- Roof of a robot cell: a 7 kg delta robot hangs below, a 15 kg control box stands above. Robot forces reach 20 N.
- Datum: underside, middle of the frame's rear edge; x right, y forward, mm.
- Rear posts: M8 (±135,16), (±135,116); 6 mm dowels, 8 high, (±135,34), (±135,66).
- Front posts: M6 (±142,370), (±142,390).
- Robot, centred (0,225): 50 mm pilot, with the tool's lead and air tube passing down through it; M6 on radius 72 at 25°, 105°, 145°, 225°, 265°, 345°; 5 mm dowel at 245°; sensor leads on radius 48 (within 1 mm) and M6 buffers on radius 133, at 60°, 180°, 300°.
- Camera below: M4 (-31,346), (-31,370).
- Box sides: M4 from below, x ±146, y 165, 265, 345.
- Electronics, M4 above: (-122,80), (112,80), (-124,378), (103,378), (-76,190), (60,272); earth (-45,58).
- Cable glands: M25x1.5 (-8,112), (±122,300); M16x1.5 (-100,95).
- Hanging glands, 18 across, pass (-85.5,14), (-63.5,14).
- 120 a year.

Every neighbour bolts to this plate, so one milled piece holds posts and robot in line. I use 20 mm 6061, about 6.2 kg. That thickness lets the posts' screw heads sink: M8 heads leave 11 mm under them, M6 heads 13 mm. The box sides then stand flat, while the robot's six M6 heads stay on top, under the electronics.

The sockets for the post dowels and the robot's pilot bore are cut in the same set-up, so the robot stands true to the posts. Each post has one round socket and one slot, 1 mm longer than wide, which takes up the error in dowel pitch.

The glands screw into threads 13 mm deep, with a smaller bore above for the leads. At the rear edge, a notch 84 mm wide and 36 mm deep lets the hanging glands through. The plate stands 2 mm proud of the frame at the sides and rear.

CAD program (CadQuery, mm):

```python
"""Top plate."""

import math
import cadquery as cq

PITCH = {2: 0.4, 2.5: 0.45, 3: 0.5, 4: 0.7, 5: 0.8, 6: 1, 8: 1.25}  # ISO 261 coarse
TAP_DRILL = {2: 1.6, 2.5: 2.05, 3: 2.5, 4: 3.3, 5: 4.2, 6: 5, 8: 6.8}
THREAD_DEPTH = {3: 10, 4: 11, 5: 12, 6: 15, 8: 18}  # blind threads in aluminium
CLEAR = {2: 2.2, 2.5: 2.9, 3: 3.4, 4: 4.5, 5: 5.5, 6: 6.6, 8: 9}  # ISO 273
COUNTERBORE = {2: 4.4, 3: 6.2, 4: 8, 5: 10, 6: 11, 8: 14}
SLIP = 0.02  # on the bore that slips over a dowel
LEAD_IN = 0.5
EDGE_ROUND = 0.3  # on the plate's upright corners
SIDES = (-1, 1)
FRAME_W = 300
FRAME_D = 400
TOP_T = 20
TOP_LIP = 2
POST_W = 30
POST_X = (FRAME_W - POST_W) / 2
POST_DOWEL, PLATE_DOWEL = (6, 20), (5, 16)  # ISO 2338: diameter, length
DOWEL_OUT, DOWEL_ROOM = 8, 3  # how far a dowel stands out, and the room beyond it
DOWEL_SLOT = 1  # extra length of the slot for a post's second dowel, half toward the first and half away
POST_HEAD_SCREWS = (16, 116)
POST_DOWELS = (34, 66)
POST_GRIP = 11  # metal left under a screw's head
FRONT_POST_W = 16
FRONT_POST_D = 40
FRONT_POST_PITCH = 20
FRONT_POST_GRIP = 13
FRONT_POST_X, FRONT_POST_Y = (FRAME_W - FRONT_POST_W) / 2, FRAME_D - FRONT_POST_D / 2
FRONT_POST_SCREWS = [(s * FRONT_POST_X, FRONT_POST_Y + t * FRONT_POST_PITCH / 2) for s in SIDES for t in SIDES]
NOTCH_X, NOTCH_D, NOTCH_R = (-114, -30), 34, 9
GLAND_PITCH = 1.5
GLAND_TAPPED = 13
GLANDS = {"Rear gland": ((-8, 112), 25),
          "Right gland": ((122, 300), 25),
          "Left gland": ((-122, 300), 25),
          "Mains gland": ((-100, 95), 16)}
CENTRE_Y = 225
LEG_ANGLES = (180, 300, 60)
SHOULDER_R = 48
CARRIER_PILOT = 50
CARRIER_PCR = 72  # radius of the screw circle
CARRIER_SCREW_ANGLES = (45, 85)
CARRIER_DOWEL_ANGLE = 65
PLATE_OFFSET = 3
SENSOR_T = 8
SENSOR_LEAD_HOLE = 8
UP_BUFFER_R = 133
SIDE_T = 8
SIDE_X = (FRAME_W - SIDE_T) / 2
SIDE_SCREWS, SIDE_GRIP = (165, 265, 345), 12  # their clearance lets the sides close on the panels
FRAME_EARTH_AT = (-45, 58)
DECK_SPACERS = [(-122, 80), (112, 80), (-124, 378), (103, 378), (-76, 190), (60, 272)]
CAMERA_BRACKET_SCREWS = [(-31, 346), (-31, 370)]
UP, DOWN = 1, -1  # drilled up from the underside, or down from the top


def polar(radius, degrees):
    return radius * math.cos(math.radians(degrees)), radius * math.sin(math.radians(degrees))


def on_each_leg(points):
    """Points of one leg, repeated on all three, about the delta's centre."""
    turns = [polar(1, a) for a in LEG_ANGLES]
    return [(u * c - v * s, CENTRE_Y + u * s + v * c) for c, s in turns for u, v in points]


CARRIER_SCREWS = on_each_leg([polar(CARRIER_PCR, a) for a in CARRIER_SCREW_ANGLES])
CARRIER_DOWEL = on_each_leg([polar(CARRIER_PCR, CARRIER_DOWEL_ANGLE)])[:1]
SENSOR_LEADS = on_each_leg([(SHOULDER_R, PLATE_OFFSET - SENSOR_T / 2)])
UP_BUFFERS = on_each_leg([(UP_BUFFER_R, 0)])


def at_points(body, points, way):
    face = cq.Workplane("XY", origin=(0, 0, 0 if way == UP else TOP_T))
    return body.copyWorkplane(face).pushPoints(points)


def holes(body, points, way, d, depth):
    return at_points(body, points, way).circle(d / 2).cutBlind(way * depth)


def tapped(body, points, way, m, depth=None):
    """Blind thread; the tap drill goes three pitches further."""
    depth = depth or THREAD_DEPTH[m]
    body = holes(body, points, way, m, depth)
    return holes(body, points, way, TAP_DRILL[m], depth + 3 * PITCH[m])


def counterbored(body, points, way, m, depth):
    body = holes(body, points, way, CLEAR[m], TOP_T)
    return holes(body, points, way, COUNTERBORE[m], depth)


def lead_in(body, points, d, size=LEAD_IN):
    """A 90 degree countersink at the mouth of a bore in the underside."""
    cone = cq.Solid.makeCone(d / 2 + size, d / 2, size)
    return body.cut(cq.Workplane("XY").pushPoints(points).eachpoint(lambda loc: cone.moved(loc)))


def dowel_sockets(body, points, dowel, depth=DOWEL_OUT + DOWEL_ROOM):
    body = holes(body, points, UP, dowel[0] + SLIP, depth)
    return lead_in(body, points, dowel[0] + SLIP)


def post_sockets(body):
    """For each rear post a round socket and a slot, which takes up the error of the dowels' pitch."""
    d = POST_DOWEL[0] + SLIP
    body = dowel_sockets(body, [(s * POST_X, POST_DOWELS[0]) for s in SIDES], POST_DOWEL)
    return (at_points(body, [(s * POST_X, POST_DOWELS[1]) for s in SIDES], UP)
            .slot2D(d + DOWEL_SLOT, d, 90).cutBlind(DOWEL_OUT + DOWEL_ROOM))


half = FRAME_W / 2 + TOP_LIP
plate = (
    cq.Workplane("XY")
    .polyline([(-half, -TOP_LIP), (NOTCH_X[0], -TOP_LIP), (NOTCH_X[0], NOTCH_D), (NOTCH_X[1], NOTCH_D), (NOTCH_X[1], -TOP_LIP),
               (half, -TOP_LIP), (half, FRAME_D), (-half, FRAME_D)])
    .close()
    .extrude(TOP_T)
    .edges("|Z")
    .edges(cq.selectors.BoxSelector((NOTCH_X[0] - 1, NOTCH_D - 1, 0), (NOTCH_X[1] + 1, NOTCH_D + 1, TOP_T)))
    .fillet(NOTCH_R)
    .edges("|Z")
    .edges("<Y or >Y")
    .fillet(EDGE_ROUND)
)
plate = counterbored(plate, [(s * POST_X, y) for s in SIDES for y in POST_HEAD_SCREWS], DOWN, 8, TOP_T - POST_GRIP)
plate = counterbored(plate, FRONT_POST_SCREWS, DOWN, 6, TOP_T - FRONT_POST_GRIP)
plate = counterbored(plate, [(s * SIDE_X, y) for s in SIDES for y in SIDE_SCREWS], UP, 4, TOP_T - SIDE_GRIP)
plate = post_sockets(plate)
plate = dowel_sockets(plate, CARRIER_DOWEL, PLATE_DOWEL)
plate = holes(plate, [(0, CENTRE_Y)], UP, CARRIER_PILOT, TOP_T)
plate = lead_in(plate, [(0, CENTRE_Y)], CARRIER_PILOT)
plate = holes(plate, CARRIER_SCREWS, UP, CLEAR[6], TOP_T)
plate = holes(plate, SENSOR_LEADS, UP, SENSOR_LEAD_HOLE, TOP_T)
for at, thread in GLANDS.values():
    plate = holes(plate, [at], UP, thread, GLAND_TAPPED)
    plate = holes(plate, [at], UP, thread - GLAND_PITCH, TOP_T)
plate = tapped(plate, DECK_SPACERS + [FRAME_EARTH_AT], DOWN, 4)
plate = tapped(plate, CAMERA_BRACKET_SCREWS, UP, 4)
plate = tapped(plate, UP_BUFFERS, UP, 6, 12)

result = plate
```
